The back half of a toy dinosaur's head has to tie the whole head to the neck. Take the neck's axis as origin, with the seam plane through it.

The front half's lip reaches 1.5 mm past the seam, 1.05 mm under the skin. At the seam the head is 81.6 mm wide, 30 mm up. The neck is a 33 mm tube that ends 35.5 mm up. 22 mm up it has cross holes, 11.9 mm in its front wall and 13.2 mm in its back wall.

The front half offers screw bosses at two places: 22 mm up, starting 36 mm forward, inside a socket of 11.2 mm bore and 3 mm depth; and 60 mm up, 13.1 mm forward, with the web of a cap's stem, 1.3 mm thick there, lying against it. The stem is 22 x 26 mm at its lower end, 54 mm up, and enters by the crown, 89 mm up, where draft has widened it to 22.7 x 26.7 mm. Screws are 2.9 x 13 mm, driven from behind.

A slap brings 350 N down on the head; a test pulls the cap with 90 N. We make 200,000 a year.

Short screws must reach far forward, so two long wells run in from the back of the head. They lie along the draw: pins in a two-plate mould form them, with extra draft because they are deep. The piece is ABS with a 2 mm wall.

The lower well does the real work. It starts at 11 mm diameter in the front half's socket, passes through both holes of the neck, and widens to the back wall. Head and neck are thus locked by a tube and not by a screw. With half the slap at its front end, 175 N × 19 mm / 130 mm³ gives about 26 MPa, which ABS stands.

The upper well ends against the cap's stem and clamps it to the front boss. This is the weak spot under the 90 N pull, and needs a test.

Each well has a 7 mm bore for the screw's head and a 2 mm floor. A rebate inside the edge takes the front half's lip.

The model, in CadQuery:

```python
"""Head back."""

import math

import cadquery as cq

WALL = 2
TAPER = 0.6  # draft, degrees
DRAFT = math.tan(math.radians(TAPER))
DEEP = 1.8  # the deep screw wells take so many times the draft
FIT = 0.1  # a side, in fixed seats
CLEAR_D = 3.3
NECK_R = 16.5
CHEEK_Z = 30
CHEEK = [(0, -31.2), (16.5, -29.2), (27, -23.8), (35, -16), (39.5, -7.5), (40.8, 0), (39, 8), (34, 15), (25, 20.6), (13, 24), (0, 25)]
MUZZLE = [(-56, 0.04, 6), (-54.3, 0.28, 5.8), (-50, 0.51, 5.2), (-43, 0.71, 4), (-34, 0.85, 2.4), (-24, 0.93, 1.1), (-12, 0.98, 0.3), (0, 1, 0),
          (11, 0.96, 0), (21, 0.84, 0), (30, 0.64, 0), (36.5, 0.35, 0), (39, 0.04, 0)]  # y, scale and rise of the cheek outline
CROWN_H, CROWN_R, CROWN_SLOPE = 89, 11, 0.05
SKULL = [(26, 18), (33.5, 30), (34.9, 43), (34, 50), (31.4, 58), (27, 70), (21, 81), (CROWN_R, CROWN_H)]
SEAM_LIP = 1.5  # the front shell laps into the back one
POST_D = 11
POST_BORE = 7
NECK_POST_Z = 22
NECK_POST_Y = -36
CAP_POST_Z = 60  # the upper screw passes through the cap's stem
STEM_W, STEM_D, STEM_T, STEM_END = 22, 26, 1.2, 6  # a channel, at its lower end; how far it runs past its screw
STEM_BACK = -STEM_D / 2 + STEM_T + 0.08


def inset(curve, wall):
    """The curve that lies one wall inside this one."""
    params = [0.0]
    for a, b in zip(curve, curve[1:]):
        params.append(params[-1] + math.dist(a, b))
    edge = cq.Edge.makeSpline([cq.Vector(r, z, 0) for r, z in curve], parameters=params)
    ways = [edge.tangentAt(u, mode="parameter") for u in params]
    return [(r - wall / way.y, z) if way.y > abs(way.x) else (r, z + wall / way.x) for (r, z), way in zip(curve, ways)]


def drafted(d, length, way):
    """A standing boss or hole that narrows (-1) or widens (1) by the draft."""
    return cq.Solid.makeCone(d / 2, d / 2 + way * length * DRAFT, length)


def head_body(wall):
    """Skull and muzzle as one solid, less a wall."""
    across, up = 1 - wall / max(x for x, _ in CHEEK), 1 - 2 * wall / (CHEEK[-1][1] - CHEEK[0][1])
    outline = CHEEK + [(-x, z) for x, z in CHEEK[-2:0:-1]]
    rows = []
    for y, size, rise in MUZZLE:
        y *= 1 - wall / abs(MUZZLE[0 if y < 0 else -1][0])
        points = [cq.Vector(x * size * across, y, CHEEK_Z + rise + z * size * up) for x, z in outline]
        rows.append(cq.Wire.assembleEdges([cq.Edge.makeSpline(points, periodic=True)]))
    skull = inset(SKULL, wall)
    crown = (
        cq.Workplane("YZ")
        .moveTo(0, skull[0][1])
        .lineTo(*skull[0])
        .spline(skull[1:], includeCurrent=True)
        .lineTo(0, skull[-1][1] + CROWN_R * CROWN_SLOPE)
        .close()
        .revolve(360, (0, 0), (0, 1))
    )
    return cq.Workplane(obj=cq.Solid.makeLoft(rows)).union(crown)


def head_openings():
    """The holes for the neck and the cap's stem."""
    gap = 2 * ((CROWN_H - CAP_POST_Z + STEM_END) * DRAFT + FIT)
    neck = cq.Workplane("XY", origin=(0, 0, -6)).circle(NECK_R + FIT).extrude(14)
    stem = cq.Workplane("XY", origin=(0, 0, CROWN_H)).box(STEM_W + gap, STEM_D + gap, 24)
    return [neck, stem]


def front_room(wall, lip):
    """All that lies before the seam, and a lip behind it, a wall under the skin."""
    corner = cq.Workplane("XY", origin=(-60, -70, -10))
    inner = head_body(wall).intersect(corner.box(120, 70 + lip, 120, centered=False))
    return inner.union(corner.box(120, 70, 120, centered=False))


def well_ends():
    """The ends of the back shell's two screw wells, looking backward."""
    return [cq.Plane((0, y, z), (1, 0, 0), (0, 1, 0)) for y, z in ((NECK_POST_Y, NECK_POST_Z), (STEM_BACK, CAP_POST_Z))]


length = 80
shell = head_body(0).cut(head_body(WALL))
for opening in head_openings():
    shell = shell.cut(opening)
shell = shell.cut(front_room(WALL / 2 - FIT / 2, SEAM_LIP + FIT))

skin = head_body(WALL / 2)
for end in well_ends():
    well = skin.intersect(cq.Workplane(obj=drafted(POST_D, length, DEEP).moved(cq.Location(end))))
    bore = drafted(POST_BORE, length, DEEP).moved(cq.Location(end) * cq.Location((0, 0, WALL)))
    screw = cq.Workplane(end).circle(CLEAR_D / 2).extrude(WALL)
    shell = shell.union(well).cut(cq.Workplane(obj=bore)).cut(screw)

result = shell
```
